- End fitting of a robot's lower arm; it joins the arm's tube to a pivot pin.
- Datum: the pin's axis; x along the arm.
- Tube: carbon, 50 x 46 mm, starting at x 66.
- Pin: 20 mm ground steel. It must turn with this part, and come out again for service.
- Shoulders on the pin line stand 42 mm apart, in a fork slot 46 wide.
- Folding: the upper arm's 76 mm tube ends 44 mm from the pin, with its axis 26 mm to the far side of it. Its fork's lip stands 1 mm proud of the tube. Both must clear until the arms are 31° apart.
- Force along the arm: 5.8 kN in a brake stop.
- 160 a year.

Folding to 31° brings the upper arm's lip into the neck, so the neck is notched on that side down to about 3 mm above the centre line. About 29 mm of depth remains. The off-centre pull of 5.8 kN makes less than 20 MPa there, which 6061 bears easily.

The eye is turned from 60 mm bar, then milled from both sides to a ring of R26 and 42 mm width. A 2 mm slit behind the bore and two M5 screws clamp the pin, so it needs no groove and comes out again.

A spigot 75 mm long, 1.5 tube diameters, is glued into the tube. Lands at both ends centre it, and a recess between them leaves 0.2 mm for the glue, which bears about 0.6 MPa. A 3 mm vent lets the air out while the tube is pushed home; it opens in the collar, because the spigot's sides are covered.

CAD program (CadQuery, mm):

```python
"""Arm eye."""

import math
import cadquery as cq

CLEARANCE = {3: 3.4, 4: 4.5, 5: 5.5, 8: 9, 12: 13.5}
COUNTERBORE = {5: 10, 8: 14, 12: 20}
LEAD_IN = 0.5
JOURNAL_GRIP = 0.01  # on the diameter of each ground bearing journal, k5
BOND = 1.5  # bonded length in tube diameters
SPIGOT_LAND, LAND_PLAY, GLUE_LINE = 4, 0.1, 0.2  # a land at each end centres the tube, and the recess between them carries the glue in
VENT_D = 3  # lets the air out of a tube while its ends are pushed home
LOWER_TUBE_D, LOWER_TUBE_BORE = 50, 46
LOWER_SPIGOT_BORE = 40
EYE_REACH = 66
EYE_R, EYE_W, EYE_COLLAR, EYE_BLANK_D = 26, 42, 7, 60
EYE_NOTCH, EYE_NOTCH_R, EYE_LAND = (41, 2), 4.5, 1  # the notch lets an elbow fold to 31 degrees, and its flank leaves this land of the collar
EYE_SLIT, EYE_SCREW, EYE_SCREWS = 2, 5, [(-17.5, s * 11) for s in (1, -1)]  # the eye clamps its pin
EYE_SCREW_SEAT = 7  # of their heads, below the slit
EYE_VENT_ANGLE, EYE_DUCT_D, EYE_DUCT_L = 30, 10, 6  # the vent opens in the collar, turned toward the notch
PIVOT_BEARING = (20, 42, 12)
PIN_D = PIVOT_BEARING[0] + JOURNAL_GRIP
EYE_BORE = PIN_D + 0.02  # the pin slides in by hand, until the slit is drawn shut


def glue_recess(start, tube_d, tube_bore):
    """From the land at a spigot's shoulder to that at its tip."""
    land, floor = (tube_bore - LAND_PLAY) / 2, tube_bore / 2 - GLUE_LINE
    first, last = start + SPIGOT_LAND, start + BOND * tube_d - SPIGOT_LAND
    return [(land, first), (floor, first + 1), (floor, last - 1), (land, last)]


def spigot_profile(start, tube_d, tube_bore, bore):
    """A bonding spigot, from the shoulder that the tube butts on to the axis."""
    r, tip = (tube_bore - LAND_PLAY) / 2, start + BOND * tube_d
    return [
        (tube_d / 2, start),
        (r, start),
        *glue_recess(start, tube_d, tube_bore),
        (r, tip - 1),
        (r - 1, tip),
        (bore / 2, tip),
        (bore / 2, start),
        (0, start),
    ]


def tangent(point, centre, radius, hand):
    """Where a line from the point touches the circle; hand 1 keeps the circle on the line's left."""
    dx, dy = point[0] - centre[0], point[1] - centre[1]
    a = math.atan2(dy, dx) + hand * math.acos(radius / math.hypot(dx, dy))
    return centre[0] + radius * math.cos(a), centre[1] + radius * math.sin(a)


def run_on(start, through, x):
    """Where the line from the start through the second point comes to that x."""
    return x, start[1] + (through[1] - start[1]) * (x - start[0]) / (through[0] - start[0])


def arm_eye_profile():
    return [
        (0, -EYE_R - 1),
        (EYE_BLANK_D / 2, -EYE_R - 1),
        (EYE_BLANK_D / 2, EYE_R),
        (LOWER_TUBE_D / 2, EYE_REACH - EYE_COLLAR - 3),
        *spigot_profile(EYE_REACH, LOWER_TUBE_D, LOWER_TUBE_BORE, LOWER_SPIGOT_BORE),
    ]


vent_angle = math.radians(EYE_VENT_ANGLE)
vent_y, vent_z = math.cos(vent_angle), math.sin(vent_angle)
EYE_VENT = cq.Plane(
    origin=(EYE_REACH - EYE_COLLAR / 2, LOWER_TUBE_D / 2 * vent_y, LOWER_TUBE_D / 2 * vent_z),
    xDir=(1, 0, 0),
    normal=(0, vent_y, vent_z),
)


def arm_eye_side():
    """A ring on a neck that is notched on top, where the fork's lip and the upper tube come; the notch's flank takes the corner off the collar."""
    tip, over = EYE_REACH + BOND * LOWER_TUBE_D, run_on(EYE_NOTCH, (EYE_REACH - EYE_LAND, LOWER_TUBE_D / 2), EYE_REACH)
    return (
        cq.Workplane("XZ", origin=(0, EYE_BLANK_D, 0))
        .moveTo(0, -EYE_R)
        .lineTo(tip, -EYE_R)
        .lineTo(tip, over[1])
        .lineTo(*over)
        .lineTo(*EYE_NOTCH)
        .lineTo(*tangent(EYE_NOTCH, (0, 0), EYE_R, 1))
        .threePointArc((-EYE_R, 0), (0, -EYE_R))
        .close()
        .extrude(2 * EYE_BLANK_D)
        .edges("|Y")
        .edges(cq.selectors.NearestToPointSelector((EYE_NOTCH[0], 0, EYE_NOTCH[1])))
        .fillet(EYE_NOTCH_R)
    )


eye = (
    cq.Workplane("XZ")
    .polyline([(z, r) for r, z in arm_eye_profile()])
    .close()
    .revolve(360, (0, 0, 0), (1, 0, 0))
    .intersect(arm_eye_side())
)

# flat cheeks
cheeks = (
    cq.Workplane("XY")
    .pushPoints([(-EYE_REACH - EYE_COLLAR, side * EYE_W) for side in (1, -1)])
    .box(2 * EYE_REACH, EYE_W, EYE_BLANK_D, centered=(False, True, True))
)
eye = eye.cut(cheeks)

# duct and vent
eye = eye.copyWorkplane(cq.Workplane("YZ", origin=(EYE_REACH, 0, 0))).hole(EYE_DUCT_D, EYE_DUCT_L)
eye = eye.copyWorkplane(cq.Workplane(EYE_VENT)).hole(VENT_D, LOWER_TUBE_D / 2)

# pin bore, with a lead-in at each end
eye = eye.copyWorkplane(cq.Workplane("XZ", origin=(0, -EYE_W / 2, 0))).hole(EYE_BORE, EYE_W)
reach = EYE_BORE / 2 + 1
eye = (
    eye.edges("%CIRCLE")
    .edges(
        cq.selectors.BoxSelector(
            (-reach, -EYE_W / 2 - 1, -reach), (reach, EYE_W / 2 + 1, reach), boundingbox=True
        )
    )
    .chamfer(LEAD_IN)
)

# clamping slit and its screws
eye = eye.cut(
    cq.Workplane("XY", origin=(-EYE_BLANK_D, 0, 0)).box(EYE_BLANK_D, EYE_W, EYE_SLIT, centered=(False, True, True))
)
eye = (
    eye.copyWorkplane(cq.Workplane(cq.Plane(origin=(0, 0, -EYE_R), xDir=(1, 0, 0), normal=(0, 0, -1))))
    .pushPoints(EYE_SCREWS)
    .cboreHole(CLEARANCE[EYE_SCREW], COUNTERBORE[EYE_SCREW], EYE_R - EYE_SCREW_SEAT, EYE_R)
)
eye = (
    eye.copyWorkplane(cq.Workplane("XY", origin=(0, 0, EYE_R)))
    .pushPoints(EYE_SCREWS)
    .hole(EYE_SCREW, EYE_R)  # M5
)

result = eye
```
